Design the friction disc of a spring-applied holding brake for a motor shaft.
- With the power off it must hold 2.4 N m on a stopped shaft. Springs press it with 223 N between two flat steel rings, both 68 mm across outside. Their bores are 34 mm (fixed plate) and 19 mm (armature).
- Open, it turns freely between them at up to 4,500 rpm.
- The fixed plate and the magnet's pole face are 9.0 mm apart. The armature between them is 3.8 mm thick and must have 0.2 mm of travel, within 0.05 mm.
- Three spacers of 5.5 mm stand round the disc on a 61 mm circle.
- The disc slides along a hub 25 mm square with 4 mm corner radii. It is slid onto the hub's end, which has a flat land 0.2 mm wide, fixed-plate side first.
- 30,000 a year.

Thickness comes first: 9.0 − 3.8 − 0.2 leaves 5.0 mm for the disc, and any error goes straight into the magnet's gap. I press the disc hot in one piece from a phenolic friction compound, then skim both faces to size. A steel carrier with glued linings would add parts and two glue lines to that thickness.

The spacers leave 55.5 mm, so the disc is 54 mm across. It rubs only on a rim from 46 to 54 mm; inside that, both faces are 0.3 mm lower. This puts the friction at a 25 mm mean radius. With a friction of at least 0.35 it holds 223 × 2 × 0.025 × 0.35 = 3.9 N m.

The square hole is milled to 25.1 mm, so the disc slides freely, and its 3.5 mm corners leave the hub's corners clear. On the side that meets the hub first, its edge has a 0.3 mm chamfer. That is wider than the hub's land, so the two can't meet flat and jam.

The model, in build123d:

```python
"""Brake disc."""

from build123d import *

DISC_D = 54
DISC_T = 5
DISC_FACE_ID = 46
DISC_RELIEF = 0.3
DISC_LEAD = 0.3
SQUARE = 25
SQUARE_R = 4
SQUARE_PLAY = 0.1
DISC_HOLE, DISC_HOLE_R = SQUARE + SQUARE_PLAY, SQUARE_R - 0.5


def half_section(points):
    """The face that a round piece is revolved from, through (radius, z) points."""
    with BuildSketch(Plane.XZ) as section:
        with BuildLine():
            Polyline(*points, close=True)
        make_face()
    return section.sketch


def disc_blank(stock=0):
    """The friction disc as it is pressed in one piece, with stock on its two rubbing faces and in its square."""
    face, rim, web = DISC_FACE_ID / 2, DISC_D / 2, DISC_FACE_ID / 2 - DISC_RELIEF
    with BuildPart() as blank:
        revolve(half_section([(0, DISC_RELIEF), (web, DISC_RELIEF), (face + stock, -stock), (rim, -stock),
                              (rim, DISC_T + stock), (face + stock, DISC_T + stock), (web, DISC_T - DISC_RELIEF), (0, DISC_T - DISC_RELIEF)]), Axis.Z)
        with BuildSketch():
            RectangleRounded(DISC_HOLE - 2 * stock, DISC_HOLE - 2 * stock, DISC_HOLE_R - stock)
        extrude(amount=DISC_T, mode=Mode.SUBTRACT)
    return blank.part


with BuildPart() as disc:
    add(disc_blank())
    web = disc.faces().filter_by(Plane.XY).sort_by(Axis.Z)[1]
    chamfer(web.inner_wires()[0].edges(), DISC_LEAD)  # wider than the land on the hub's end, so the two can't meet flat

result = disc.part
```
